This part closes the underside of a belt drive's housing and carries the lower ends of its shaft and two roller axles. We need 400 a year.

Datum: the shaft's axis and the housing's underside; +Y points away from the travelling boom.
- Shaft bearing 6009 (75 outside, 16 wide), from 1 to 17 mm below the datum face. It must float axially. Load 2.2 kN. The shaft ends 18 mm down.
- Axles, 20 mm, at X ±69, Y -8, reaching 7.5 mm down, each with an M6 thread in its end. A 26 mm washer on each bears on this part, level with the datum face. About 1.6 kN each.
- Housing: M6 threads at (±112, -36), (±110, 25) and (±44, 39); two 5 mm dowels standing out 7 mm at (±35, 31). Its outline is 240 mm long, from a straight edge at Y -43 to an arch of 381.8 mm radius that crests at Y 53; the housing's arch is cut flat at Y 47.5 for a cover.

The boom's side passes at Y -45. There is 25 mm of room below the housing. Parts must interchange without fitting.

Three bores must line up with the housing, so all are finished in one set-up with the dowel hole and slot. The plate is milled from 20 mm 6061-T6 and anodised.

The 75 mm seat is 17.4 mm deep. That leaves the bearing 0.4 mm of float above a 2.6 mm lip with a 70 mm hole.

The axle seats are 8 mm deep, which leaves 0.5 mm under each axle end. The M6 screw from below therefore pulls the washer down on the face before the axle can bottom. Between seat and counterbore, 5.5 mm of metal takes the screw's clamping.

One dowel enters a 5 mm hole. The other enters a slot 7 mm long that points at it, which takes up the scatter in their distance. All screw heads are sunk 6.5 mm deep. The edge toward the boom is straight and clears it by 2 mm; the far edge is an arch.

CAD program (build123d, mm):

```python
"""Bearing plate.

Z runs up from the plate's underside, so the housing's underside lies at z = 20. The shaft's axis stands at x = 0, y = 90.
"""

import math
from build123d import *

CLEAR = {3: 3.4, 4: 4.5, 5: 5.5, 6: 6.6, 10: 11.0}
COUNTERBORE = {3: (6.5, 3.5), 5: (9.5, 5.5), 6: (11.0, 6.5), 10: (17.0, 10.5)}  # diameter, depth
DOWEL_D = 5.0
DOWEL_SLOT = (7.0, 5.03)  # of each pair one dowel slips into a 5 H7 hole, the other into a slot, 5 E8 wide, that points at it
LEAD_IN = 0.5
HEAD_L = 306.0
HEAD_CORNER = 111.0
HEAD_CROWN = 143.0
ARCH_R = ((HEAD_L / 2) ** 2 + (HEAD_CROWN - HEAD_CORNER) ** 2) / (2 * (HEAD_CROWN - HEAD_CORNER))
SHAFT_Y = 90.0
ROLLER_X, ROLLER_Y = 69.0, 82.0
ROLLERS = [(-ROLLER_X, ROLLER_Y), (ROLLER_X, ROLLER_Y)]
HOUSING_L = 240.0
HOUSING_Y = 47.0
HOUSING_Z = 20.0
HOUSING_R = 4.0
LIP_D = 70.0
BASE_SCREWS = [(s * x, y) for s in (-1, 1) for x, y in ((112.0, 54.0), (110.0, 115.0), (44.0, 129.0))]
BASE_DOWELS = [(s * 35.0, 121.0) for s in (-1, 1)]
BASE_DOWEL_DEPTH = 8.0
MAIN_BEARING = (45.0, 75.0, 16.0, 54.5)  # 6009-2RS: bore, outside, width, inner ring
MAIN_Z = (3.0, 93.0)  # undersides of the shaft's bearings
MAIN_FLOAT = 0.4  # the upper bearing, in the housing, locates the shaft; the lower one floats in this plate, in 75 H7
AXLE_D = 20.0
AXLE_SEAT_Z = 12.0
HANGING = (Align.CENTER, Align.CENTER, Align.MAX)


def on(axis, at, points):
    """Places on the face that looks along axis ("+Z", "-X", ...). Points are x, y on a Z face; y, z on an X face; x, z on a Y face."""
    k = "XYZ".index(axis[1])
    normal = tuple(float(axis[0] + "1") * (i == k) for i in range(3))
    return [Plane(origin=(*p[:k], at, *p[k:]), z_dir=normal).location for p in points]


def holes(places, *steps):
    """Stepped holes: each step is a diameter and its depth."""
    with Locations(*places):
        for d, depth in steps:
            Cylinder(d / 2, depth, align=HANGING, mode=Mode.SUBTRACT)


def sunk(places, d, depth=LEAD_IN):
    """A 90 degree countersink or lead-in that ends at diameter d."""
    with Locations(*places):
        Cone(d / 2, d / 2 + depth, depth, align=HANGING, mode=Mode.SUBTRACT)


def dowel_pair(axis, at, points, depth):
    """Takes the two dowels of the mating piece: a slot for the first, which only clocks it, and a hole for the second."""
    slot, hole = on(axis, at, points)
    with BuildSketch(Plane(origin=slot.position, x_dir=hole.position - slot.position, z_dir=Plane(slot).z_dir), mode=Mode.PRIVATE) as mouth:
        SlotOverall(*DOWEL_SLOT)
    extrude(mouth.sketch, amount=-depth, mode=Mode.SUBTRACT)
    holes([hole], (DOWEL_D, depth))


def arch_y(x):
    return HEAD_CROWN - ARCH_R + math.sqrt(ARCH_R**2 - x**2)


def arched(length, foot):
    """The plate's outline before its corners are rounded: a rectangle that ends in the arch."""
    x = length / 2
    with BuildSketch(mode=Mode.PRIVATE) as plan:
        with BuildLine():
            Polyline((-x, arch_y(x)), (-x, foot), (x, foot), (x, arch_y(x)))
            ThreePointArc((x, arch_y(x)), (0, HEAD_CROWN), (-x, arch_y(x)))
        make_face()
    return plan.sketch


def housing_plan():
    with BuildSketch(mode=Mode.PRIVATE) as plan:
        add(arched(HOUSING_L, HOUSING_Y))
        fillet(plan.vertices(), HOUSING_R)
    return plan.sketch


shaft, seat = [(0, SHAFT_Y)], MAIN_BEARING[1]
with BuildPart() as piece:
    with BuildSketch():
        add(housing_plan())
    extrude(amount=HOUSING_Z)
    holes(on("+Z", HOUSING_Z, shaft), (seat, HOUSING_Z - MAIN_Z[0] + MAIN_FLOAT), (LIP_D, HOUSING_Z))
    sunk(on("+Z", HOUSING_Z, shaft), seat)
    holes(on("+Z", HOUSING_Z, ROLLERS), (AXLE_D, HOUSING_Z - AXLE_SEAT_Z))
    sunk(on("+Z", HOUSING_Z, ROLLERS), AXLE_D)
    dowel_pair("+Z", HOUSING_Z, BASE_DOWELS, BASE_DOWEL_DEPTH)
    holes(on("-Z", 0, BASE_SCREWS + ROLLERS), COUNTERBORE[6], (CLEAR[6], HOUSING_Z))

result = piece.part
```
